In a snap-action switch a spring throws a cam, 2.5 thick, against one of two fixed stops, with a blow estimated at 5 kN, 5,000 times on each; the same piece is to serve as both stops and as the pivot that joins the spring's rod to the cam, so 6,000 are needed a year. Each is carried in a 7.1 mm hole in a 2.5 mm plate, and heights count from that plate's upper face: at a stop, the cam's edge strikes from 0.25 to 2.75 up, and at the pivot the rod's eye, 2.5 thick, 10.25 in bore and 16 outside, turns under up to 420 N. Above the plate 7 mm is free, and below it the pivot's end travels in a slot 11.5 wide.

The blow at the stops sets the size. The spigot, 7 mm thick, sees 5,000 N / 38.5 mm² = 130 MPa in shear, and the blow's 1.5 mm lever adds 7,500 / 33.7 = 223 MPa in bending. A 5 mm spigot would have twice the shear. Together the two come to √(223² + 3 × 130²) = 317 MPa, but soft C10C yields at about 200 MPa, and the shear alone is worth 130 × √3 = 225 MPa. Stops of C10C would therefore bend and work loose. The steel is 20MnB4, hardened and tempered after heading to a yield of 500 to 600 MPa, which is at least 500 / 317 = 1.58 times the stress.

The shoulder is 10 across, so it bears on the plate around the hole and helps against tilting. It also fits the rod's eye with 0.25 mm of play. At 3 mm long it leaves 0.5 mm beside a 2.5 mm plate, so cam and rod stay free after riveting.

A head, 14 across and 2 thick, covers the eye's bore and keeps the plates from climbing off. The whole stands 5 mm high, within the 7 available. The tail is upset to 9.5 x 1.6, which leaves 1 mm on each side in the slot.

One shape for three places makes cold heading worthwhile, and 20MnB4 is headed soft, before it is hardened. The tail is upset afterwards by orbital riveting, which forms it little by little and with less force than a straight press. The tempered steel stretches less than soft C10C, so the first tails have to be checked for cracks. Whether the riveting stays tight over 5,000 blows has to be tested.

The model, in CadQuery:

```python
"""Heavy rivet."""

import cadquery as cq

PLATE = 2.5
PLAY = 0.25
SHOULDER_L = PLATE + 2 * PLAY
HEAVY_D, HEAVY_SPIGOT, HEAVY_HEAD, HEAVY_SET = 10, 7, (14, 2), (9.5, 1.6)  # one size for the pivot and both stops; the stops take the blow of each throw
tail = HEAVY_SET  # upset by orbital riveting: the 20MnB4 is hardened and tempered after heading
shoulder = SHOULDER_L
d = HEAVY_D
spigot = HEAVY_SPIGOT
head = HEAVY_HEAD

rivet = (
    cq.Workplane("XY")
    .circle(d / 2)
    .extrude(shoulder)
    .faces(">Z")
    .workplane()
    .circle(head[0] / 2)
    .extrude(head[1])
    .edges(">Z")
    .fillet(0.5)
    .faces("<Z")
    .workplane()
    .circle(spigot / 2)
    .extrude(PLATE)
    .faces("<Z")
    .workplane()
    .circle(tail[0] / 2)
    .extrude(tail[1])
)

result = rivet
```
